- Middle section of a 200 W servo motor's housing. It holds the stator and passes on 1.91 N m peak and about 32 W of heat. 50,000 a year.
- z runs rearward from the motor's mounting face, y up. The brackets meet it at z 9.5 and 42.5. Their outline is 60 mm square, with corners relieved R5.5 round (±24.75, ±24.75).
- Steel core: Ø55.09, z 16.7 to 37.7, held from 20 to 90 °C. A 3 mm dowel, z 33 to 45, at radius 28.2 and 240°, keys it.
- Front spigot: Ø54.24 h7, to z 15, sealed by a 1 mm O-ring. Rear spigot: Ø55.06 h7, from z 40.5.
- Four M3 bolts pass at (−16.2, 26.6) and each quarter turn.
- A 3 mm dowel from the front bracket stands 3.5 mm in at (−16.2, −26.6).
- Power plug: two M2 screws into the top flat at x ±8.3, z 40.7.

The outline is the same from end to end, so I saw the frame from a 6063-T6 extrusion and machine only the bores, faces and holes. No draft has to be turned away.

The bore is 55 mm, 0.09 under the core. At 180 °C it grows by 55 × 23.4 × 10⁻⁶ × 160 = 0.21 mm, which leaves 0.12 mm of play for assembly. In front of z 16.7 the bore narrows to 54.2 mm, and this 0.4 mm step stops the core. A small groove at the step clears the core's sharp edge.

Both spigots are slightly over the bores as machined, because the core stretches the frame. The front mouth is opened for the O-ring.

The wall round the core is 2.0 mm at the diagonals. The tie-bolt holes lie in the thicker lobes beside them. The keying dowel's hole breaks into the bore, so 0.8 mm of the pin stands in the core's keyway.

The model, in FreeCAD:

```python
"""Frame."""

import math

import FreeCAD as App
import Part
from FreeCAD import Vector

SIZE = 60
FLANGE_T = 6
MOUNT_PCD = 70
MOUNT_XY = MOUNT_PCD / 2 * math.cos(math.radians(45))
RELIEF_R, BODY_EDGE = 5.5, 1  # the corners are relieved for the mounting screws' heads and key
FRAME_Z = 9.5
REAR_Z = 42.5
LEAD_IN = 0.4
LOBE = (16.2, 26.6)
BOLT_HOLE = 3.4
DOWEL_HOLE = 3.1
DOWEL_IN = 4.5
CLOCK_AT = 28.2
CLOCK_ANGLE = 240
CLOCK_Z = 33
CLOCK_SEAT = 3.02
STATOR_D = 55
STACK_Z = 16.7
REGISTER_D = 54.2  # the step from the register to the stator's bore stops the stack
GLAND_GAP = 0.75
GLAND_DEPTH = 1.6
GLAND_LEAD = 0.3
PLUG_SCREW_X, PLUG_SCREW_Z = 8.3, 40.7
UNDERCUT_W, UNDERCUT = 1.1, 0.2  # reliefs at shoulders


def tan(degrees):
    return math.tan(math.radians(degrees))


def polar(radius, degrees):
    return radius * math.cos(math.radians(degrees)), radius * math.sin(math.radians(degrees))


def quarters(x, y):
    return [(x, y), (-y, x), (-x, -y), (y, -x)]


BOLTS = quarters(-LOBE[0], LOBE[1])
COVER_SCREWS = quarters(*LOBE)
DOWEL = COVER_SCREWS[2]
CLOCK = polar(CLOCK_AT, CLOCK_ANGLE)
Z_AXIS = Vector(0, 0, 1)


def section(points):
    """Half section of a round piece through corners (r, z)."""
    corners = [Vector(r, 0, z) for r, z in points]
    return Part.Face(Part.makePolygon(corners + corners[:1]))


def body_outline(z, edge=BODY_EDGE):
    """The square of the body with its four relieved corners."""
    half = SIZE / 2
    near = MOUNT_XY - RELIEF_R
    bulge = edge * math.cos(math.radians(45))
    middle = MOUNT_XY - RELIEF_R * math.cos(math.radians(45))
    corner = [
        (half, near - edge),
        (half - edge + bulge, near - edge + bulge),
        (half - edge, near),
        (MOUNT_XY, near),
        (middle, middle),
        (near, MOUNT_XY),
        (near, half - edge),
        (near - edge + bulge, half - edge + bulge),
        (near - edge, half),
    ]
    edges = []
    for i in range(4):
        p = [Vector(*quarters(x, y)[i], z) for x, y in corner]
        following = Vector(*quarters(*corner[0])[(i + 1) % 4], z)
        edges += [
            Part.Arc(p[0], p[1], p[2]).toShape(),
            Part.LineSegment(p[2], p[3]).toShape(),
            Part.Arc(p[3], p[4], p[5]).toShape(),
            Part.LineSegment(p[5], p[6]).toShape(),
            Part.Arc(p[6], p[7], p[8]).toShape(),
            Part.LineSegment(p[8], following).toShape(),
        ]
    return Part.Face(Part.Wire(edges))


def drilled_hole(diameter, depth):
    """A blind hole from z = 0 toward +z, with the drill's point."""
    profile = section([(0, 0), (diameter / 2, 0), (diameter / 2, depth), (0, depth + diameter / 2 / tan(59))])
    return profile.revolve(Vector(0, 0, 0), Z_AXIS, 360)


GLAND_R = REGISTER_D / 2 + GLAND_GAP
FRAME_GLAND = [(GLAND_R + GLAND_LEAD, FRAME_Z), (GLAND_R, FRAME_Z + LEAD_IN), (GLAND_R, FRAME_Z + GLAND_DEPTH), (REGISTER_D / 2 + 0.2, FRAME_Z + GLAND_DEPTH),
               (REGISTER_D / 2, FRAME_Z + GLAND_DEPTH + 0.3)]
FRAME_BORE = [(STATOR_D / 2 + LEAD_IN, REAR_Z), (STATOR_D / 2, REAR_Z - LEAD_IN), (STATOR_D / 2, STACK_Z), (REGISTER_D / 2, STACK_Z), (REGISTER_D / 2, FRAME_Z)]


def inside_cut(contour):
    return section([(0, contour[0][1]), *contour, (0, contour[-1][1])])


frame = body_outline(FRAME_Z).extrude(Vector(0, 0, REAR_Z - FRAME_Z))
for contour in (FRAME_BORE, FRAME_GLAND):
    frame = frame.cut(inside_cut(contour).revolve(Vector(0, 0, 0), Z_AXIS, 360))
# a relief lets the stack's sharp edge down onto the step
frame = frame.cut(Part.makeCylinder(STATOR_D / 2 + UNDERCUT, UNDERCUT_W, Vector(0, 0, STACK_Z)))
for x, y in BOLTS:
    frame = frame.cut(Part.makeCylinder(BOLT_HOLE / 2, REAR_Z - FRAME_Z + 2, Vector(x, y, FRAME_Z - 1)))
for side in (-1, 1):
    # M2, for the power plug's screws
    frame = frame.cut(Part.makeCylinder(2 / 2, FLANGE_T, Vector(side * PLUG_SCREW_X, SIZE / 2, PLUG_SCREW_Z), Vector(0, -1, 0)))
frame = frame.cut(drilled_hole(DOWEL_HOLE, DOWEL_IN).translated(Vector(*DOWEL, FRAME_Z)))
clock_hole = drilled_hole(CLOCK_SEAT, REAR_Z - CLOCK_Z).rotated(Vector(0, 0, 0), Vector(1, 0, 0), 180)
frame = frame.cut(clock_hole.translated(Vector(*CLOCK, REAR_Z)))

result = frame.removeSplitter()
Part.show(result)
```
